This ring is pressed on a turning shaft and drives the balls of a small bearing. Sizes are from its axis and mid-width plane.

The shaft is 12 mm, j5, with a 17.6 mm shoulder and a fillet of up to 1 mm. Bore tolerance is +0/-0.008 and width is 12 mm. Six 7.938 mm balls run round it on a 24.5 mm pitch circle, centred on the mid-plane; allow 0.005 mm of diametral play here. A cage of 20.8 mm inside diameter floats up to 0.4 mm radially and must stay clear. The outer ring's shoulders are 29.9 mm in diameter. Balls enter with your ring pushed 4 mm off centre and must be trapped when it is centred.

Expect 3.5 kN on the heaviest ball, 2.1 kN of thrust either way, 10,000 rpm and 110 °C in clean lubricant. We make 2,000,000 a year.

The ball track decides the section. Its bottom is 24.5 - 7.938 - 0.005 = 16.557 mm in diameter, which leaves 2.28 mm of wall over the bore. The groove radius is 4.1 mm, 0.517 of the ball's diameter. That close fit spreads the load where the track curves away from the ball.

Shoulders of 19.4 mm make the groove 1.42 mm deep, with a flank for thrust on each side. They clear the cage by 0.7 mm, or 0.3 mm after its float. The gap to the outer ring is 5.25 mm centred and 9.25 mm with the ring aside, so balls enter but can't leave.

Both bore mouths have a 1 mm radius and a 10° cone, which clear the shaft's fillet and lead it in. The flat face starts at 14.4 mm, so the shaft shoulder bears on 1.6 mm of it.

The material is 100Cr6, forged, turned and hardened to 62 HRC. Faces, raceway and bore are ground afterwards, because hardening moves them; the raceway is then honed.

The model, in CadQuery:

```python
"""Inner ring."""

from math import radians, tan
import cadquery as cq

BORE = 12
WIDTH = 12
CORNER_R = 1
LEAD_IN = 2  # length of the cone between each corner and its seat
LEAD_ANGLE = 10
EDGE = 0.15  # chamfer on the shoulders
BALL_D = 7.938  # 5/16 inch, ISO 3290 grade G10
PITCH_D = 24.5  # circle through the ball centres
CLEARANCE = 0.01  # radial play, ISO 5753 class CN, set by matching graded balls to gauged rings
INNER_RACE_D = PITCH_D - BALL_D - CLEARANCE / 2
INNER_RACE_R = 4.1
INNER_SHOULDER = 19.4
FACE = WIDTH / 2
LEAD_DROP = LEAD_IN * tan(radians(LEAD_ANGLE))

seat, shoulder = BORE / 2, INNER_SHOULDER / 2

race = (
    cq.Workplane("XZ")
    .moveTo(INNER_RACE_D / 2 + INNER_RACE_R, 0)
    .circle(INNER_RACE_R)
    .revolve(360, (0, 0, 0), (0, 1, 0))
)

ring = (
    cq.Workplane("XZ")
    .polyline([
        (shoulder, -FACE),
        (shoulder, FACE),
        (seat + LEAD_DROP, FACE),
        (seat, FACE - LEAD_IN),
        (seat, LEAD_IN - FACE),
        (seat + LEAD_DROP, -FACE),
    ])
    .close()
    .revolve(360, (0, 0, 0), (0, 1, 0))
    .faces("|Z").edges(cq.selectors.RadiusNthSelector(0)).fillet(CORNER_R)
    .faces("|Z").edges(cq.selectors.RadiusNthSelector(-1)).chamfer(EDGE)
    .cut(race)
)

result = ring
```
